Design the chassis plate of a 1.6 kg tracked crawler for hot, dry solar glass, 30 a year, its top 26 mm above the glass. From the point of its top midway between the road wheels, 97 behind the front edge (x right, y forward, mm), it carries motor clamps on M3 screws at (±63.5 ±8, -72 ±15); wheel beams against faces at x ±85, heads 31 long, M5 axles at y ±40, 12 down; idler brackets whose keels, 8 wide, 7.8 deep and 26 long, slide 3 either way of (±90, 72); a hinge post 36 wide on M3 screws at (±11, 53 and 72), with a key 36 x 6 and 3.6 deep at (0, 62.5), whose hood swings back as far as y 98 at the top's height and 95.5 at 18 down; a 136 x 42 battery; a switch, 19.4 x 13, at (36, 56); sockets, 8.6 x 5.8, at (±5.5, 85); track counters, 4 thick, through the ribs at y -32, 12 down, each with a tapping screw 7 ahead; and edge sensors at (±94, -85), 6.3 down, leaning 66 degrees outward and turned 10 astern. Leads with their plugs pass the plate at (-20, -28) and (30, -38). Underneath hang a board on M3 screws at (±46, 15 and 29) and its cover at (±55.8, -43.8 and 60.8); a wheel may be knocked with 70 N, and a safety line pulls 420 N rearward at the front clamp screws.

Nearly everything bolts to this plate, so one print that sets all the positions saves brackets and alignment. It is 200 x 197 x 4 mm with two ribs, 5 thick and 15 deep, whose outer faces are the beams' seats at x = ±85. The ribs stiffen the plate and still clear the glass by 7 mm.

Printed on its top face, it lets ribs and bosses grow upward; supports carry the floors of the two keel guides. White PETG warps less than ASA over such a plate and takes up little sun.

Notches 31.4 mm wide locate the beams' heads. Each keel runs in a groove 8.4 wide and 32 long over a slotted floor, so the bracket slides 6 mm and is locked from below. A wall ahead of the groove takes the tensioning screw. The plate is thinned to 2 mm round the switch and sockets for their catches. Windows of 11 x 6 in the ribs pass the rear sensors' plugs, so the leads can come ready made.

The model, in CadQuery:

```python
"""Deck. Origin on the top face, midway between the road wheels."""

import math
import cadquery as cq

SIDES = (-1, 1)
M3_CLEAR, M4_CLEAR, M5_CLEAR = 3.4, 4.5, 5.3
INSERT_D, INSERT_SHORT, INSERT_LONG = 4, 4, 5  # M3 heat-set inserts
TAPPING_PILOT = 1.8
LEAD = 0.4
PRINT_PLAY = 0.2
DECK_W, DECK_REAR, DECK_FRONT, DECK_T, DECK_Z, DECK_CORNER = 200, -100, 97, 4, 26, 1.5
RIB_X, RIB_T, RIB_H, RIB_ROOT = 85, 5, 15, 3  # RIB_X: the outer face
RIB_RAKE = 3  # the front edge and the ribs' ends clear the hood at its lower stop
BOSS_D, BOSS_H = 8, 3  # above the board
BELT_TOOTH_H = 1.2
BELT_BACK = 2.3
DRIVE_Y, IDLER_Y, ROAD_Y = -72, 72, 40
ROAD_D = 21
ROAD_Z = ROAD_D / 2 + BELT_TOOTH_H + BELT_BACK
GEARHEAD_L = 20.5
MOTOR_X = 98.5  # face of a drive's gearhead
CLAMP_L = 29
CLAMP_BACK = GEARHEAD_L + CLAMP_L / 2  # its middle behind the gearhead's face; the gearhead's shoulder stops on it
FOOT_X = 8
FOOT_Y = 15
CLAMP_X = MOTOR_X - CLAMP_BACK
AXLE_X = 99
RING_D = 18
RING_BORE = 14
COUNTER_D = 4
COUNTER_LUG = 7
COUNTER_Y = (RING_D + RING_BORE) / 4 - ROAD_Y
BEAM_T = AXLE_X - RIB_X
BEAM_HEAD_L = 31
BRACKET_W = 26
KEEL_X, KEEL_W, KEEL_H, TENSION_TRAVEL = 90, 8, 8, 6  # the keel slides in a guide of the deck
GUIDE_H, JACK_Y, JACK_NOTCH = 12, 94, 7  # the guide's depth under the deck's top; the face that its jack screw bears on
JACK_Z = DECK_Z - KEEL_H / 2
PIVOT_Y = 72
POST_W = 36
POST_SCREWS = [(x, y) for x in (-11, 11) for y in (-19, 0)]
KEY_Y = -9.5
KEY_W = 6
MOTOR_WAY, POWER_WAY = CABLE_WAYS = [(-20, -28), (30, -38)]
WAY_D, WAY_EDGE = 12, 0.6  # an XT30 plug passes
POWER_BUNDLE = (5.7, 2.7)
ANCHOR_Y, ANCHOR_L, ANCHOR_H, ANCHOR_BAR, TIE_W, TIE_T = -23, 8, 5.8, 2.4, 2.5, 1
SWITCH_AT = (36, 56)
SWITCH_CUT = (19.4, 13)
SWITCH_PANEL = 2
COVER_W = 124
COVER_REAR = -50
COVER_FRONT = 67
COVER_WALL = 2
COVER_SEAT = 3.6
COVER_IN = COVER_WALL + PRINT_PLAY + BOSS_D / 2
COVER_SCREWS = [(s * (COVER_W / 2 - COVER_IN), y) for s in SIDES for y in (COVER_REAR + COVER_IN, COVER_FRONT - COVER_IN)]
BOARD_Y = 22
BOARD_SCREWS = [(s * 46, y) for s in SIDES for y in (-7, 7)]
SENSOR_L = 16
SENSOR_W = 10
SENSOR_HOLE = -5.5
REAR_EYE, REAR_TILT, REAR_YAW = (94, -85, 19.7), 66, 10
POD_L, POD_AHEAD, POD_DEPTH = 11.5, 9, 12  # what carries a rear sensor; its pads lie free ahead of it
WIRE_D = 1.6
WINDOW_W, WINDOW_H, WINDOW_Y = 11, 6, -69  # in the ribs: a plug of 7.7 x 4.6 passes with its lead on
TIE_ROOM = (TIE_T + 0.6, TIE_W + 1)
DECK_TIE = 2 * WIRE_D
DECK_TIE_AT = (-69, -14)
HINGE_SOCKETS = [(s * 5.5, 85) for s in SIDES]
HINGE_CUT = (8.6, 5.8)


def sin(degrees):
    return math.sin(math.radians(degrees))


def cos(degrees):
    return math.cos(math.radians(degrees))


def gaze(side, tilt, yaw=0):
    """The way that a sensor looks: so far outward from plumb, and so far astern."""
    return side * sin(tilt) * cos(yaw), -sin(tilt) * sin(yaw), -cos(tilt)


REAR_SEATS = [
    cq.Location(cq.Plane((s * REAR_EYE[0], *REAR_EYE[1:]), (-s * sin(REAR_YAW), -cos(REAR_YAW), 0), gaze(s, REAR_TILT, REAR_YAW)))
    for s in SIDES
]


def sensor_seat(length):
    """To be cut away: the groove that clocks a sensor, and its screw's pilot."""
    return (
        cq.Workplane("XY", origin=(SENSOR_HOLE, 0, 0))
        .rect(length, SENSOR_W + 2 * PRINT_PLAY)
        .extrude(SENSOR_W)
        .moveTo(0, 0)
        .circle(TAPPING_PILOT / 2)
        .extrude(-6.5)
    )


def sensor_pods():
    """The two blocks between rib and deck that carry the rear sensors; here heights count from the glass, DECK_Z below the deck's top."""
    block = cq.Workplane("XY", origin=(POD_L / 2 - POD_AHEAD, 0, 0)).rect(POD_L, SENSOR_W).extrude(-POD_DEPTH).val()
    left, right = [cq.Workplane(obj=block.moved(place)) for place in REAR_SEATS]
    above = cq.Workplane("XY", origin=(0, 0, DECK_Z - 1)).rect(2 * DECK_W, 2 * DECK_W).extrude(DECK_Z)
    return left.union(right).cut(above)


deck = (
    cq.Workplane("XZ", origin=(0, DECK_FRONT, 0))
    .moveTo(0, -DECK_T / 2)
    .rect(DECK_W, DECK_T)
    .extrude(DECK_FRONT - DECK_REAR)
    .pushPoints([(s * (RIB_X - RIB_T / 2), -DECK_T - RIB_H / 2) for s in SIDES])
    .rect(RIB_T, RIB_H)
    .extrude(DECK_FRONT - DECK_REAR)
)
deck = deck.edges("|Y").filter(lambda e: abs(e.Center().z + DECK_T) < 0.01 and abs(e.Center().x) < RIB_X - 1).fillet(RIB_ROOT)
deck = deck.edges("|Z").filter(lambda e: abs(e.Center().x) > RIB_X + 1).fillet(DECK_CORNER)
deck = deck.faces(">Z").edges().chamfer(LEAD)
deck = deck.cut(
    cq.Workplane("YZ", origin=(-DECK_W / 2, 0, 0))
    .polyline([(DECK_FRONT, -2 * LEAD), (DECK_FRONT - RIB_RAKE, -DECK_T - RIB_H), (DECK_FRONT, -DECK_T - RIB_H)])
    .close()
    .extrude(DECK_W)
)

# Guides of the idler brackets: a groove for the keel, a slot for the lock screw, and the jack screw's hole
guide_l = JACK_Y - ROAD_Y - BEAM_HEAD_L / 2 - PRINT_PLAY
groove_l = BRACKET_W + TENSION_TRAVEL + 1
groove_end = IDLER_Y + (BRACKET_W + TENSION_TRAVEL) / 2
deck = deck.union(
    cq.Workplane("XY", origin=(0, 0, -DECK_T))
    .pushPoints([(s * (RIB_X + BEAM_T / 2), JACK_Y - guide_l / 2) for s in SIDES])
    .rect(BEAM_T, guide_l)
    .extrude(DECK_T - GUIDE_H)
)
deck = deck.cut(
    cq.Workplane("XY")
    .pushPoints([(s * KEEL_X, groove_end - groove_l / 2) for s in SIDES])
    .rect(KEEL_W + 2 * PRINT_PLAY, groove_l)
    .extrude(-KEEL_H)
)
deck = deck.cut(
    cq.Workplane("XZ", origin=(0, JACK_Y, JACK_Z - DECK_Z))
    .pushPoints([(s * KEEL_X, 0) for s in SIDES])
    .circle(M3_CLEAR / 2)
    .extrude((JACK_Y - IDLER_Y) / 2, both=True)
)
deck = deck.cut(
    cq.Workplane("XY")
    .pushPoints([(s * KEEL_X, JACK_Y + JACK_NOTCH / 2) for s in SIDES])
    .rect(JACK_NOTCH, JACK_NOTCH)
    .extrude(-2 * DECK_T)
)
deck = deck.cut(
    cq.Workplane("XY")
    .pushPoints([(s * KEEL_X, IDLER_Y) for s in SIDES])
    .slot2D(TENSION_TRAVEL + M4_CLEAR, M4_CLEAR, 90)
    .extrude(-GUIDE_H)
)

# The rear sensors' seats, and the windows by which their plugs pass the ribs
down = cq.Location((0, 0, -DECK_Z))
seat = sensor_seat(SENSOR_L + 1).val()
deck = deck.union(sensor_pods().translate((0, 0, -DECK_Z)))
for place in REAR_SEATS:
    deck = deck.cut(cq.Workplane(obj=seat.moved(down * place)))
across = cq.Plane((-RIB_X, 0, ROAD_Z - DECK_Z), (0, 1, 0), (1, 0, 0))
deck = deck.cut(cq.Workplane(across).moveTo(WINDOW_Y, 0).rect(WINDOW_W, WINDOW_H).extrude(2 * RIB_X).edges("|X").fillet(1))
deck = deck.cut(  # a track counter and its screw
    cq.Workplane(across)
    .moveTo(COUNTER_Y, 0)
    .circle(COUNTER_D / 2 + PRINT_PLAY)
    .moveTo(COUNTER_Y + COUNTER_LUG, 0)
    .circle(TAPPING_PILOT / 2)
    .extrude(2 * RIB_X)
)

board = [(x, BOARD_Y + y) for x, y in BOARD_SCREWS]
for spots, height, depth in ((board, BOSS_H, INSERT_SHORT + 1.4), (COVER_SCREWS, RIB_H - COVER_SEAT, INSERT_LONG + 1.4)):
    bosses = cq.Workplane("XY", origin=(0, 0, -DECK_T - height)).pushPoints(spots)
    deck = deck.union(bosses.circle(BOSS_D / 2).extrude(height))
    deck = deck.cut(
        cq.Workplane("XY", origin=(0, 0, -DECK_T - height)).pushPoints(spots).circle(INSERT_D / 2).extrude(depth)
    )

# anchor for the battery leads' tie
anchor = (POWER_WAY[0], ANCHOR_Y, -DECK_T - ANCHOR_H)
deck = deck.union(cq.Workplane("XY", origin=anchor).rect(POWER_BUNDLE[0], ANCHOR_L).extrude(ANCHOR_H))
deck = deck.cut(
    cq.Workplane("XY", origin=anchor).workplane(offset=ANCHOR_BAR).rect(POWER_BUNDLE[0], TIE_W + 1).extrude(TIE_T + 1)
)

deck = deck.cut(
    cq.Workplane("XY")
    # the channel in which a tie goes round its bar
    .pushPoints([(DECK_TIE_AT[0], DECK_TIE_AT[1] + s * (DECK_TIE + TIE_ROOM[0]) / 2) for s in SIDES])
    .rect(TIE_ROOM[1], TIE_ROOM[0])
    # notches that locate the wheel beams
    .pushPoints([(s * (RIB_X + DECK_W / 2), y) for s in SIDES for y in (-ROAD_Y, ROAD_Y)])
    .rect(DECK_W, BEAM_HEAD_L + 2 * PRINT_PLAY)
    .pushPoints([(s * CLAMP_X + x, DRIVE_Y + y) for s in SIDES for x in (-FOOT_X, FOOT_X) for y in (-FOOT_Y, FOOT_Y)])
    .circle(M3_CLEAR / 2)
    .pushPoints(HINGE_SOCKETS)
    .rect(*HINGE_CUT)
    .pushPoints([(x, PIVOT_Y + y) for x, y in POST_SCREWS])
    .circle(M3_CLEAR / 2)
    .pushPoints([(0, PIVOT_Y + KEY_Y)])
    .rect(POST_W + 2 * PRINT_PLAY, KEY_W + 2 * PRINT_PLAY)
    .pushPoints(CABLE_WAYS)
    .circle(WAY_D / 2)
    .pushPoints([SWITCH_AT])
    .rect(*SWITCH_CUT)
    .extrude(-DECK_T)
)
deck = deck.edges("%CIRCLE").filter(lambda e: round(2 * e.radius(), 2) == WAY_D).chamfer(WAY_EDGE)  # no sharp edge meets a lead
deck = deck.cut(  # thinned for the switch's catches
    cq.Workplane("XY", origin=(*SWITCH_AT, -SWITCH_PANEL)).rect(SWITCH_CUT[0] + 4, SWITCH_CUT[1] + 2).extrude(-DECK_T)
)
deck = deck.cut(  # and for the sockets'
    cq.Workplane("XY", origin=(0, 0, -SWITCH_PANEL))
    .pushPoints(HINGE_SOCKETS)
    .rect(HINGE_CUT[0], HINGE_CUT[1] + 2.4)
    .extrude(-DECK_T)
)
for s in SIDES:
    deck = deck.cut(
        cq.Workplane("YZ", origin=(s * RIB_X, 0, ROAD_Z - DECK_Z))
        .pushPoints([(-ROAD_Y, 0), (ROAD_Y, 0)])
        .circle(M5_CLEAR / 2)
        .extrude(1.5 * RIB_T, both=True)
    )

result = deck
```
